Two joints in each pair of locking pliers turn on this pin, so 400,000 are needed a year. Each joint has two steel walls 2 mm thick and 6.2 mm apart, with a 6 mm jaw between them that must keep turning freely; the jaw and one wall have 5.65 mm holes, the other wall a 4.65 mm hole. The worse joint carries 8.0 kN across the pin, shared by both walls. The joint must never come apart in use, and it works in damp and grit with a drop of oil.

The unequal holes suit a shoulder rivet. Its 5.5 mm shank passes one wall and the jaw with 0.15 mm of play, and its shoulder seats on the inside of the far wall. Setting the tail then clamps that wall against the shoulder and can't squeeze the jaw.

I cold head it from 23MnB4 wire. Only the shank is induction hardened, against wear; the tail stays soft, so that it can be spread without splitting. It swells to fill its 4.65 mm hole.

That tail is the weakest section: 4,000 N on 17 mm² is 235 MPa in shear. Soft wire yields near 260 MPa in shear, so the margin is small and needs a proof test.

Both heads are 7.5 mm across and 2 mm high, wide enough to cover the larger hole by 0.9 mm all round. The made head is domed, and the set one keeps a 3 mm flat. The rivet is nickel plated before setting.

The part in CadQuery (millimetres):

```python
"""Jaw rivet."""

import math

import cadquery as cq

HEAD = (7.5, 2)
HEAD_RIM = 0.3
SET_FLAT = 0.4
JAW_RIVET = (5.5, 4.5)
PIN_PLAY = 0.15
PLATE = 6
SHEET = 2
SIDE_PLAY = 0.1
FORK_HALF = PLATE / 2 + SIDE_PLAY + SHEET
pin = JAW_RIVET
half = FORK_HALF
head = HEAD


def arc_middle(start, end, tangent):
    """Middle point of the arc that leaves start along tangent and runs to end."""
    dx, dy = end[0] - start[0], end[1] - start[1]
    lean = math.atan2(tangent[1], tangent[0])
    turn = math.atan2(dy, dx) - lean
    reach = math.hypot(dx, dy) / (2 * math.cos(turn / 2))
    angle = lean + turn / 2
    return (start[0] + reach * math.cos(angle), start[1] + reach * math.sin(angle))


shank, tail, radius, height = pin[0] / 2, (pin[1] + PIN_PLAY) / 2, head[0] / 2, head[1]
crown, flat = (0, half + height), (SET_FLAT * radius, -half - height)
top_rim, set_rim = (radius, half + HEAD_RIM), (radius, -half - HEAD_RIM)

result = (
    cq.Workplane("XZ")
    .moveTo(*crown)
    .threePointArc(arc_middle(crown, top_rim, (1, 0)), top_rim)
    .lineTo(radius, half)
    .lineTo(shank, half)
    .lineTo(shank, SHEET - half)
    .lineTo(tail, SHEET - half)
    .lineTo(tail, -half)
    .lineTo(radius, -half)
    .lineTo(*set_rim)
    .threePointArc(arc_middle(flat, set_rim, (2, 1)), flat)
    .lineTo(0, -half - height)
    .close()
    .revolve(360, (0, 0, 0), (0, 1, 0))
)
```
